A robot arm's cast base has a cable opening at the back. This plate closes it and carries the arm's plug sockets. 50 a year. Positions are from the opening's centre, x across and z up.

- Opening: 190 x 100 mm in a flat machined face. M5 threads in the casting at x ±105, z ±60.
- Three sockets and one battery box stand side by side at x ±24 and ±72. Each is 42 mm wide and 64 high, with M4 screw ears at z ±39 and a 3 mm thick foot. Each needs a 38 mm way through for its wires. Two of the sockets carry 400 V; the casting is earthed.
- A 10 mm thick steel cable shelf, 110 mm wide, is welded square to the back, its top at z -36.
- A hand may push a plug with 200 N.
- Room on the face: 240 x 150 mm, centred.
- Indoor hall, dust.

The shelf has to be welded on and the plate is flat, so it is laser-cut from S235 and painted. Paint all over would leave it without a sure earth behind 400 V sockets: the 20 mm lap on its back is masked, so that bare steel is screwed against the casting's machined face. A film of grease keeps rust out of that joint.

It measures 230 x 140 mm and laps the opening by 20 mm all round, which covers the dust gap and gives the four 5.5 mm screw holes metal to sit in. Corners are rounded to 8 mm.

Thickness is 5 mm, because the M4 threads for the socket ears are cut straight into the plate: a screw of 8 mm through a 3 mm foot then holds over the full 5. Nuts behind would be out of reach once the plate is on.

Two of these threads are made otherwise, those at x ±24, z -39: the shelf, centred on the back, lies right behind them. The screw ends level with the back, so in a thread through the plate alone it could bottom on the shelf before it clamps the foot, and the weld runs 1 mm from the thread. The laser therefore leaves these two out. After welding they are drilled 3.3 mm, 12 mm deep from the front, and tapped 9 mm deep, on into the shelf's end, which gives the screw 4 mm of thread to spare. The shelf's designer is asked to show both holes, 7 mm deep in its end. The model below is the plate alone, so there they are holes right through.

The four 38 mm holes at 48 mm pitch leave 10 mm bridges. Take 200 N in the middle of the 210 mm between screws: 10,500 N mm over the 94 mm of metal left beside a hole gives 27 MPa, so the bridges are no concern.

The part in FreeCAD (millimetres):

```python
"""Socket plate. The opening's centre is at x = 0, y = 105: y here is the brief's z plus 105. z = 0 is the back, which lies on the casting."""

import FreeCAD as App
import Part
from FreeCAD import Vector


def corners(u, v, centre=(0, 0)):
    """Places at plus and minus u and v; two of them if one is 0."""
    return [(centre[0] + a, centre[1] + b) for a in sorted({-u, u}) for b in sorted({-v, v})]


CLEAR = {3: 3.4, 4: 4.5, 5: 5.5, 6: 6.6, 8: 9, 10: 11, 12: 13.5, 16: 17.5, 20: 22}
EAR = 14
SOCKET_Z = 105
SOCKET_PLATE = (230, 140, 5)
SOCKET_PLATE_SCREWS = corners(105, 60, (0, SOCKET_Z))
ARM_SOCKET = {"width": 64, "bolt": 4}  # heavy-duty keyed modular socket, 42 poles or air, 400 V 40 A
SOCKETS_AT, SOCKET_HOLE = [(48 * (k - 1.5), SOCKET_Z) for k in range(4)], 38


def hole(d, w0, w1, at):
    return [Part.makeCylinder(d / 2, w1 - w0, Vector(x, y, w0)) for x, y in at]


def block(width, depth, w0, w1, at, r):
    box = Part.makeBox(width, depth, w1 - w0, Vector(at[0] - width / 2, at[1] - depth / 2, w0))
    upright = [e for e in box.Edges if e.BoundBox.ZLength > (w1 - w0) / 2]
    return box.makeFillet(r, upright)


def ears(unit, centre=(0, 0)):
    reach = (unit["width"] + EAR) / 2 + (unit["bolt"] > 6)
    return corners(0, reach, centre)


plate = block(*SOCKET_PLATE[:2], 0, SOCKET_PLATE[2], (0, SOCKET_Z), r=8)  # painted, but for the 20 mm lap on its back, which earths it
holes = hole(CLEAR[5], 0, SOCKET_PLATE[2], SOCKET_PLATE_SCREWS)
holes += hole(SOCKET_HOLE, 0, SOCKET_PLATE[2], SOCKETS_AT)
# M4 threads. The lower two at x = -24 and 24 are not laser-cut: they are drilled and tapped after welding, on into the shelf's end
holes += hole(4, 0, SOCKET_PLATE[2], [p for at in SOCKETS_AT for p in ears(ARM_SOCKET, at)])

result = plate.cut(Part.makeCompound(holes))
Part.show(result)
```
